Each of the 20 machines built in a year must carry its identity and ratings: maker, type, serial number, year, 220 V single phase with its frequency, 10 A at full load, 3.2 kW at peak, air at 6 bar, and mass. The plate goes on a flat, painted steel panel at the front, below the main switch, where a space of 150 x 120 mm is free on the panel's face. The middle of this space is 272 mm above the floor, and the 12 mm air hose hangs slantwise across its lower left part, 20 to 35 mm before the panel. It must be readable by someone standing before the machine, last as long as the machine, and survive wiping with cleaning alcohol. Nothing may stick through into the electrical space behind the panel, and hands and cloths must not catch on it.

About ten lines of text at 7 mm spacing take 70 mm of height, so a plate of 130 x 88 mm holds them with a margin and fits the space.

I choose anodised aluminium 0.8 mm thick. The colour and the text lie in the anodised layer, which alcohol does not lift as it might lift ink on a film label. Serial numbers differ on every plate, and at 20 a year a laser can cut the outline and mark each one without a printing tool.

It is glued over its whole back. Rivets or screws would need holes into the electrical space, so the plate has none. Thin sheet glued flat leaves only a 0.8 mm step, and the corners are rounded to 3 mm so that a cloth does not catch.

Below the switch the plate would miss the need to be readable. The air hose would hide the starts of the lower lines, and to eyes 1.6 m up and 1 m away, letters 5 mm high would look only 3.0 mm high at a distance of 1.66 m, where good eyes need 2.4 mm. So the plate leaves the space that the brief names and sits higher on the same panel, with its middle 160 mm above that of the main switch and 579 mm above the floor. No hose passes there, and the letters look 3.5 mm high at 1.43 m, where 2.1 mm is enough. The panel's face is flat and free there too: 74 mm remain down to the switch, and 40 mm up to the panel's edge.

The part in build123d (millimetres):

```python
"""Rating plate."""

from build123d import *

UP, DOWN, LEFT, RIGHT, FRONT, BACK = (Vector(v) for v in ((0, 0, 1), (0, 0, -1), (-1, 0, 0), (1, 0, 0), (0, -1, 0), (0, 1, 0)))


def span(middle, size):
    return middle - size / 2, middle + size / 2


class Room:
    """The box that a piece or a feature takes in the machine."""

    def __init__(self, xs, ys, zs):
        self.xs, self.ys, self.zs = (tuple(sorted(pair)) for pair in (xs, ys, zs))
        (self.x0, self.x1), (self.y0, self.y1), (self.z0, self.z1) = self.xs, self.ys, self.zs
        self.x, self.y, self.z = (sum(pair) / 2 for pair in (xs, ys, zs))
        self.size = self.dx, self.dy, self.dz = self.x1 - self.x0, self.y1 - self.y0, self.z1 - self.z0
        self.at = Pos(self.x, self.y, self.z)

    def but(self, xs=None, ys=None, zs=None):
        return Room(xs or self.xs, ys or self.ys, zs or self.zs)


DEPTH = 1050
RATING_PLATE = Room(span(-695, 130), (-DEPTH / 2 - 0.8, -DEPTH / 2), span(579, 88))  # above the main switch, where no hose hides it


def frame(point, z=UP, x=None):
    """A place at the point, with its z and x along the given ways."""
    return Location(Plane(origin=Vector(point), z_dir=z, x_dir=x or (BACK if abs(z.X) > 0.9 else RIGHT)))


def prism(sketch, place, depth, mode=Mode.ADD):
    with Locations(*(place if isinstance(place, list) else [place])):
        add(extrude(sketch, depth, dir=UP, mode=Mode.PRIVATE), mode=mode)


def rounded(w, h, r):
    with BuildSketch() as sketch:
        SlotOverall(max(w, h), min(w, h), rotation=90 * (h > w)) if 2 * r >= min(w, h) else RectangleRounded(w, h, r)
    return sketch.sketch


with BuildPart() as plate:
    prism(rounded(RATING_PLATE.dx, RATING_PLATE.dz, 3), frame((0, RATING_PLATE.dy / 2, 0), FRONT), RATING_PLATE.dy)

result = plate.part
```
